Each stile of a sliding door stands on a wheel. This part holds the wheel in the open foot of the stile and lets the door's height be set.

Heights are in mm from the stile's foot:
- The stile is a welded tube with a bore of 26 x 11. Its corners are rounded and a weld seam runs down the rear.
- The wheel is 25 in diameter and 5 thick, with a hub 5.5 long and a 4 mm bore. Its centre belongs at 3.5. It runs in a track 6 deep, let into a floor whose surface is at -3.
- The stile's front wall has an upright slot for an M4 bolt, centred at 22, which allows 1.5 of movement either way.

The load is 85 N a wheel. The cabinet stands indoors, and 3,600 of these are needed a year.

A wheel carried on both sides does not tilt, so the part is a fork. I saw it from 6061 aluminium flat bar, 22 x 9.5 and 41 long. In the bore that leaves 2 at each side and 1.5 behind, clear of the corners and the seam.

The slot is 5.6 wide for the 5.5 hub and ends 1 mm above the wheel. It is open below, so one cutter pass makes it. The cheeks are 1.95 thick. On a 4 mm axle the bearing pressure is 85 / (2 x 1.95 x 4) = 5.4 MPa, which is low for this alloy.

The axle is pressed into holes of 3.98, reamed in line through both cheeks. An M4 thread above the slot takes the bolt, which clamps the fork against the stile's front wall at the chosen height. The fork's foot stays 2 above the floor.

CAD program (FreeCAD, mm):

```python
"""Roller fork."""

import FreeCAD as App
import Part
from FreeCAD import Vector

GAP_UNDER = 3
CORNER_Z = 22
M4 = 4
TRACK_H = 8
TRACK_WALL = 2
TRACK_IN = TRACK_H - TRACK_WALL  # depth of the channel
WHEEL_D = 25
AXLE_HOLE = 3.98
FORK_W, FORK_T, FORK_SLOT, FORK_ZS = 22, 9.5, 5.6, (-1, 40)  # 2 a side and 1.5 behind stay free for the tube's corners, seam and scatter
AXLE_Z = WHEEL_D / 2 - GAP_UNDER - TRACK_IN
SLOT_Z = AXLE_Z + WHEEL_D / 2 + 1

groove = Part.makeBox(FORK_W, FORK_SLOT, SLOT_Z - FORK_ZS[0], Vector(-FORK_W / 2, -FORK_SLOT / 2, FORK_ZS[0]))

fork = Part.makeBox(FORK_W, FORK_T, FORK_ZS[1] - FORK_ZS[0], Vector(-FORK_W / 2, -FORK_T / 2, FORK_ZS[0]))
for d, z in ((AXLE_HOLE, AXLE_Z), (M4, CORNER_Z)):
    fork = fork.cut(Part.makeCylinder(d / 2, FORK_T + 2, Vector(0, -FORK_T / 2 - 1, z), Vector(0, 1, 0)))
fork = fork.cut(groove)

result = fork.removeSplitter()
Part.show(result)
```
